At each end of a small rover's axle, one part must join two 20 × 20 mm slot-profile rails, hold a gearmotor on its inner side and carry a wheel-bearing housing on its outer side. Taking the wheel axis as datum, the rails' centres lie 25 mm to either side and 17 mm up, with M5 threads in their ends; the 32 mm motor has a 16 mm pilot, 2 mm high, and four M3 threads on a 13 mm radius at 45°; the housing has a flat 51 mm flange with three M3 clearance holes on a 22 mm radius at 90°, 210° and 330°, and is centred by a ring whose 16 mm spigot is also 2 mm high. The wheel brings 5 Nm and about 66 N, 33 mm outboard, in outdoor sand, and 16 parts are needed a year.

The motor and the wheel bearings must share one axis, so both pilots enter the same reamed 16 mm hole from opposite sides. Together they take 4 mm, and 4.76 mm plate keeps them apart.

I cut the outline and the rail holes by laser from 6061-T6, then ream, countersink and tap. Sixteen a year justify no tool.

The four motor screws lie under the housing, so their heads are countersunk flush. At 5 Nm each carries 5 / (4 × 0.013) = 96 N. The housing screws go into M3 threads through the plate, so no nuts have to be held behind it. The rail screws have plain 5.5 mm holes; an 8.5 mm head there just clears the housing's flange.

The plate is 70 mm wide and 54 mm high, flush with the rails' tops and sides. Below the rails it tapers in toward the bottom, but still backs the whole flange. Corners are rounded to 5 mm.

The model, in OpenSCAD:

```openscad
// End plate.

$fn = 96;
eps = 0.01;

LEAD_IN = 0.4;
PLATE_5 = 4.76;
CLEAR_3 = 3.4;
CLEAR_5 = 5.5;
SINK = 2.24;  // ISO 10642 head, in diameters
RAIL = 20;
RAIL_X = 25;
RAIL_Z = 17;
RAIL_TOP = RAIL_Z + RAIL / 2;
RAIL_BOTTOM = RAIL_Z - RAIL / 2;
RAIL_SIDE = RAIL_X + RAIL / 2;
MOTOR_PILOT = 16;
MOTOR_SCREW_R = 13;
HOUSING_D = 32;
HOUSING_SCREW_R = 22;
HOUSING_ANGLES = [90, 210, 330];

// A closed outline from its right half.
function mirrored(half) = concat(
    half,
    [for (i = [len(half) - 1 : -1 : 0]) if (half[i][0] != 0) [-half[i][0], half[i][1]]]
);

// A through hole, with a 45 degree countersink at the top if sink is given.
module bore(d, sink = 0) {
    translate([0, 0, -eps])
        cylinder(d = d, h = PLATE_5 + 2 * eps);
    if (sink > 0) {
        depth = (sink - d) / 2;
        translate([0, 0, PLATE_5 - depth])
            cylinder(r1 = d / 2, r2 = sink / 2 + eps, h = depth + eps);
    }
}

module outline() {
    difference() {
        offset(r = 5) offset(delta = -5)
            polygon(mirrored([
                [HOUSING_D / 2 + 2, -RAIL_TOP],
                [RAIL_SIDE, RAIL_BOTTOM - 5],
                [RAIL_SIDE, RAIL_TOP]
            ]));
        for (x = [-RAIL_X, RAIL_X])
            translate([x, RAIL_Z]) circle(d = CLEAR_5);
    }
}

module motor_face_holes() {
    bore(MOTOR_PILOT, sink = MOTOR_PILOT + 2 * LEAD_IN);
    for (a = [45 : 90 : 315])
        rotate(a) translate([MOTOR_SCREW_R, 0, 0])
            bore(CLEAR_3, sink = SINK * 3);
}

module end_plate_holes() {
    motor_face_holes();
    // M3 tapped holes, at thread diameter
    for (a = HOUSING_ANGLES)
        rotate(a) translate([HOUSING_SCREW_R, 0, 0])
            bore(3);
}

difference() {
    linear_extrude(PLATE_5) outline();
    end_plate_holes();
}
```
